- Covers the dust box of a robot vacuum and holds it down. It carries the brand's colour, a metallic that changes each season.
- Datum: robot's centre at floor level, z up, front −y; mm.
- Seat: radius 91 at z 56, ending in front at a fixed panel's edge, y −56. The panel's underside is at z 55.2.
- Openings under that edge: x ±43, 15 wide, y −58.6 to −51.4.
- Rear: a window 17 wide, y 82 to 86, in a floor at z 38.5 to 40; a finger notch of radius 12 round y 86.
- Dust box cover: top at z 54.3, with troughs 4.2 wide at x ±52, y −35 to 55, floors at z 49. Two seals push the box up with about 8 N.
- Opens by hand without tools, and lifts off for cleaning.
- A hand may lean on the middle with 50 N.
- 200,000 a year.

A separate hinge pin would be one more part to fit, so the lid rocks on two tabs that hook under the panel. Upright, the tabs are free and it lifts off.

It is a D-shaped ABS moulding 2 mm thick, sprayed afterwards, so a new colour needs only new paint.

A latch arm 16 mm wide and 1.5 thick hangs down at the rear. Its barb overlaps the window's edge by 1 mm. Over about 17.5 mm of arm that strains the root by 1.5 × 1.5 × 1 / 17.5² = 0.7%, which ABS stands many times. The barb's upper face slopes at 32 degrees, so a plain pull releases it. I expect about 8 N, to be tested.

Two ribs 7 mm deep reach the trough floors and keep the box on its seals. Under 50 N the plate bends until it rests on the box cover, 1.7 mm below.

The model, in CadQuery:

```python
"""Lid."""

import math
import cadquery as cq

WALL = 1.8
THIN = 1.5  # wall of the inner mouldings
RIB = 1.1
DRAFT = 0.7
DECK_Z = 57
CEILING_Z = DECK_Z - WALL
PANEL_Y = -56
LID_R, LID_Y, LID_Z, LID_T = 90.5, -55, 58, 2
SEAT_Z = LID_Z - LID_T
NOTCH_Z = 40
TAB_X, TAB_W, TAB_T, TAB_REACH = 43, 14, 2, 2.5  # two tabs hook under the front panel
LATCH_Y = 86
LATCH_W = 16
LATCH_T = 1.5
BARB = 1
BARB_SLOPE = 32
LATCH_GAP = 0.5
LATCH_NOSE = 1.2
LID_RIBS, LID_RIB_L, LID_RIB_Z = [(52, 10), (-52, 10)], 86, 49


def prism(x, y, w, h, z0, z1):
    """Extrudes a w by h rectangle down from z0 to z1; it narrows on the way by the draft."""
    return (
        cq.Workplane("YX", origin=(x, y, z0))
        .rect(h, w)
        .extrude(z0 - z1, taper=DRAFT)
    )


def across(corners, x0, x1):
    """Extrudes a profile of (y, z) corners from x0 to x1."""
    return cq.Workplane("YZ", origin=(x0, 0, 0)).polyline(corners).close().extrude(x1 - x0)


TAB_XS, TAB_Y, TAB_Z = (TAB_X, -TAB_X), PANEL_Y - TAB_REACH, CEILING_Z - 0.1  # tips and tops of the lid's tabs
LATCH_Z = NOTCH_Z - THIN  # the ledge that the lid's barb catches
LATCH_TIP_Z = LATCH_Z - 5

under, slope = TAB_Z - TAB_T, math.tan(math.radians(BARB_SLOPE))
tab = [
    (LID_Y, SEAT_Z),
    (LID_Y, TAB_Z),
    (TAB_Y, TAB_Z),
    (TAB_Y, under + 0.8),
    (TAB_Y + 0.8, under),
    (LID_Y + 1, under),
    (LID_Y + TAB_T, under + 1),
    (LID_Y + TAB_T, SEAT_Z),
]
root = -LATCH_GAP - 0.5
ramp = [(LATCH_Y + y, LATCH_Z - 0.02 - y * slope) for y in (root, BARB)]
nose = [(LATCH_Y + BARB, LATCH_Z - 1.1), (LATCH_Y - LATCH_NOSE, LATCH_TIP_Z)]

corner_x = math.sqrt(LID_R**2 - LID_Y**2)
lid = (
    cq.Workplane("XY", origin=(0, 0, SEAT_Z))
    .moveTo(-corner_x, LID_Y)
    .lineTo(corner_x, LID_Y)
    .threePointArc((0, LID_R), (-corner_x, LID_Y))
    .close()
    .extrude(LID_T)
    .edges("|Z")
    .fillet(1.5)
    .faces(">Z")
    .edges()
    .fillet(0.5)
)
for x in TAB_XS:
    lid = lid.union(across(tab, x - TAB_W / 2, x + TAB_W / 2))

# the latch shuts with about 6 N and lets go at about 8 N, on top of the 2 N with which the seals lift it
lid = (
    lid.union(prism(0, LATCH_Y - LATCH_GAP - LATCH_T / 2, LATCH_W, LATCH_T, SEAT_Z, LATCH_TIP_Z))
    .union(across([*ramp, nose[0], (LATCH_Y + root, LATCH_TIP_Z)], 0.5 - LATCH_W / 2, LATCH_W / 2 - 0.5))
    .cut(across([*nose, (LATCH_Y + BARB, LATCH_TIP_Z)], -LATCH_W, LATCH_W))
)

# ribs that stiffen it and hold the dust box on its seals
for x, y in LID_RIBS:
    lid = lid.union(prism(x, y, RIB + 0.1, LID_RIB_L, SEAT_Z, LID_RIB_Z))

result = lid
```
